In the final drive of a tracked carrier, two 6208 ball bearings (40 × 80 × 18 mm) sit in one straight housing bore of 80.02 mm. This part keeps their outer rings apart.

- A shaft collar of 48 mm diameter and 42 mm length sets the distance between the inner rings. It turns inside this part.
- The outer rings slide in the bore. A housing shoulder stops the stack at one end and a circlip at the other.
- The part must pass side loads of up to 2 kN from one outer ring to the other, but must never force the rings farther apart than the collar sets them.
- It may touch the outer rings only. Their faces begin at 68.8 mm diameter; inside that lie the bearings' seals.
- It is put in by hand, and sits in grease behind a shaft seal.
- Ten are needed a year.

The collar sets the length. At 41.8 mm the spacer is 0.2 mm shorter than the collar, so the inner rings alone fix the spacing and the balls aren't preloaded against each other. Spacer and collar must each be held to ±0.05 mm in length for this: a general tolerance of ±0.3 mm could leave the spacer the longer of the two. The price is 0.2 mm of freedom between the outer rings, which a track drive doesn't notice.

The outside is 79.8 mm, an easy slide in the bore. The bore is 72 mm, which keeps 1.6 mm away from the bearing seals all round and far from the turning collar.

What remains is a wall of 3.9 mm. The bearing rings' own corners are rounded by about 1.1 mm, more than the 0.5 mm broken off the spacer's, so about 680 mm² touches each ring, and 2 kN gives 2.9 MPa. Mild steel is ample. The ring is turned from tube, which saves boring out a solid bar, and blackened.

The model, in build123d:

```python
"""Bearing spacer."""

from build123d import *

LEAD_IN = 1
DRIVE_BEARING = (40, 80, 18)
DRIVE_BEARING_ZS = (-12, 48)
RACE_SPACER_BORE, RACE_SPACER_PLAY = 72, 0.2  # between the outer rings


def half_section(outside, bore=()):
    """Section of a turned piece, from its outside and its bore, each as (diameter, z) with z rising."""
    inner = list(bore) or [(0, outside[0][1]), (0, outside[-1][1])]
    with BuildSketch(Plane.XZ) as section:
        Polygon(*[(d / 2, z) for d, z in [*outside, *inner[::-1]]], align=None)
    return section.sketch


def broken(d, z0, z1, edge=LEAD_IN):
    """A diameter with both ends chamfered: an outside, or with a negative edge a bore."""
    return [(d - 2 * edge, z0), (d, z0 + abs(edge)), (d, z1 - abs(edge)), (d - 2 * edge, z1)]


COLLAR_Z = DRIVE_BEARING_ZS[0] + DRIVE_BEARING[2]
RACE_SPACER_D, RACE_SPACER_L = DRIVE_BEARING[1] - RACE_SPACER_PLAY, DRIVE_BEARING_ZS[1] - COLLAR_Z - RACE_SPACER_PLAY

with BuildPart() as spacer:
    revolve(half_section(broken(RACE_SPACER_D, 0, RACE_SPACER_L, 0.5), [(RACE_SPACER_BORE, 0), (RACE_SPACER_BORE, RACE_SPACER_L)]), Axis.Z)

result = spacer.part
```
